A thin, double-curved chest cover has no bosses of its own, so this part joins it to the robot's frame and holds the loudspeaker and microphones behind its grille. The frame's flat front panel is the datum for depth; x runs from the middle, heights from the panel's lower pair of screws. Screws of 2.9 mm come through the 3 mm panel from behind at x ±72, heights 0 and 95. The cover's inside lies some 30 to 50 mm ahead and is given as a surface. The loudspeaker, 70 × 40 mm with a 62 × 32 mm basket 14 mm deep, sits 37 mm ahead at height 30. The 116 × 12 mm microphone strip sits 33 mm ahead at height 78. Two 2.5 mm cables leave it at the back, one to the USB hub and one to the loudspeaker. Pushes of 50 N; 100 a year.

Four posts must end on a double-curved skin, each at its own slant. Printed nylon gives that without a tool, so one PA12 piece joins posts, frame and speaker seat.

Each post starts 10 mm across at the panel and widens to 22 mm. Its end follows the cover with a 0.1 mm glue gap. Four ends give about 4 × 380 = 1,500 mm² of bond, so a 50 N pull is 0.03 MPa. Pilot holes of 2.3 mm, 9 mm deep, let the screws cut their own thread.

Ribs 12 mm deep tie the posts together, with a 3 mm board across them. On it stands a 74 × 44 mm box with a 64 × 34 mm opening, which clears the basket by 1 mm a side and leaves a 3 mm ledge to glue the loudspeaker on. The microphone seat has a 16 × 6 mm hole for the two cables.

The part in CadQuery (millimetres):

```python
"""Chest bracket, in the robot's coordinates: z is up and -y ahead. The panel's front face lies at y = -51.04, its lower pair of screws at z = 971."""

import math
import cadquery as cq

TORSO = [(760, 85, -86, 86, 3.1), (795, 96, -87, 87, 3.1), (835, 109, -91, 91, 3), (885, 127, -97, 97, 2.8), (940, 147, -102, 102, 2.5), (990, 149, -103.4, 103.4, 2.35),
         (1040, 149, -102, 102, 2.35), (1072, 148, -93, 93, 2.35), (1090, 135, -79, 79, 2.3), (1103, 112, -65, 65, 2.2), (1116, 85, -54, 54, 2.1), (1126, 54, -45, 45, 2),
         (1135, 40, -39, 39, 2), (1148, 37.5, -37.5, 37.5, 2), (1165, 37, -37, 37, 2), (1186, 37, -37, 37, 2)]
COVER_T = 3
SPEAKER_Z = 1001
MICROPHONE_Z = 1049
FRAME_Y = 48
PANEL_T = 3.04
COVER_POSTS = [(x, z) for x in (72, -72) for z in (971, 1066)]


def sin(a):
    return math.sin(math.radians(a))


def cos(a):
    return math.cos(math.radians(a))


def blend(rows, count):
    """So many rows on the smooth curve that the given ones steer."""
    beyond = lambda a, b: [2 * p - q for p, q in zip(a, b)]
    steer, out = [beyond(*rows[:2]), *rows, beyond(*rows[:-3:-1])], []
    for i in range(count):
        u = i * (len(rows) - 1) / (count - 1)
        k = min(int(u), len(rows) - 2)
        t = u - k
        share = ((1 - t) ** 3, 3 * t**3 - 6 * t * t + 4, -3 * t**3 + 3 * t * t + 3 * t + 1, t**3)
        out.append([sum(w * row[n] for w, row in zip(share, steer[k : k + 4])) / 6 for n in range(len(rows[0]))])
    return out


def oval(a, b, half, fullness, count=48):
    """A section from a to b in the middle plane, half wide to each side; fullness 2 is an ellipse."""
    a, b, out = cq.Vector(0, *a), cq.Vector(0, *b), []
    for k in range(count):
        c, s = cos(360 * k / count), sin(360 * k / count) * (k != count // 2)
        r = (abs(c) ** fullness + abs(s) ** fullness) ** (-1 / fullness)
        out.append((a + b) * 0.5 + (b - a) * (0.5 * r * c) + cq.Vector(half * r * s, 0, 0))
    return out


def inset(rings, wall):
    """The same sections, one wall further in."""
    out = []
    for i, ring in enumerate(rings):
        middle, end = sum(ring, cq.Vector()) * (1 / len(ring)), i in (0, len(rings) - 1)
        ways = [p - middle if end else (ring[(k + 1) % len(ring)] - ring[k - 1]).cross(rings[i + 1][k] - rings[i - 1][k]) for k, p in enumerate(ring)]
        sign = math.copysign(wall, sum(w.dot(p - middle) for w, p in zip(ways, ring)))
        out.append([p - w.normalized() * sign for p, w in zip(ring, ways)])
    return out


def lofted(rings):
    """A smooth solid through sections that are symmetric about the middle plane."""
    last = len(rings[0]) // 2
    points = [[p if 0 < k < last else cq.Vector(0, p.y, p.z) for k, p in enumerate(ring[: last + 1])] for ring in rings]
    side = cq.Face.makeSplineApprox(points, tol=0.03, minDeg=3)
    ends = [cq.Face.makeFromWires(cq.Wire.assembleEdges([e, e.mirror("YZ")])) for e in side.Edges() if abs(e.positionAt(0.5).x) > 0.01]
    return cq.Solid.makeSolid(cq.Shell.makeShell([side, side.mirror("YZ"), *ends])).fix()


def level_rings(rows, count):
    return [oval((front, z), (back, z), half, fullness, 64) for z, half, front, back, fullness in blend(rows, count)]


def torso(wall):
    return lofted(inset(level_rings(TORSO, 61), wall))


def make_chest_bracket():
    """Four posts that are bonded into the cover, tied by a frame."""
    (low, high), x, y = sorted({z for _, z in COVER_POSTS}), COVER_POSTS[0][0], FRAME_Y + PANEL_T
    middle = (low + high) / 2

    post = (
        cq.Workplane("XY")
        .polyline([(0, -y), (5, -y), (5, -y - 10), (11, -y - 18), (11, -y - 64), (0, -y - 64)])
        .close()
        .revolve(360, (0, 0, 0), (0, 1, 0))
    )
    bracket = cq.Workplane("XY")
    for u, z in COVER_POSTS:
        bracket = bracket.add(post.translate((u, 0, z)).val())
    bracket = bracket.combine()

    frame = (
        cq.Workplane("XZ", origin=(0, -y - 10, 0))
        .pushPoints([(x, middle), (-x, middle)])
        .rect(4, high - low)
        .extrude(12)
        .pushPoints([(0, low - 3), (0, high + 3)])
        .rect(2 * x, 3)
        .extrude(12)
    )
    bracket = bracket.union(frame)

    # a board for the loudspeaker and the microphones
    board = cq.Workplane("XZ", origin=(0, -y - 19, middle)).rect(2 * x, high - low).extrude(3)
    speaker = cq.Workplane("XZ", origin=(0, -88, SPEAKER_Z))
    microphones = cq.Workplane("XZ", origin=(0, -84, MICROPHONE_Z))
    bracket = (
        bracket.union(board)
        .union(speaker.rect(74, 44).extrude(-16))
        .union(microphones.rect(120, 12).extrude(-12))
        .cut(speaker.rect(64, 34).extrude(20, both=True))
        .cut(microphones.rect(16, 6).extrude(20, both=True))
    )

    screws = cq.Workplane("XZ", origin=(0, -y, 0)).pushPoints(COVER_POSTS).circle(2.3 / 2).extrude(9)
    return bracket.cut(screws).intersect(cq.Workplane(obj=torso(COVER_T + 0.1)))


result = make_chest_bracket()
```
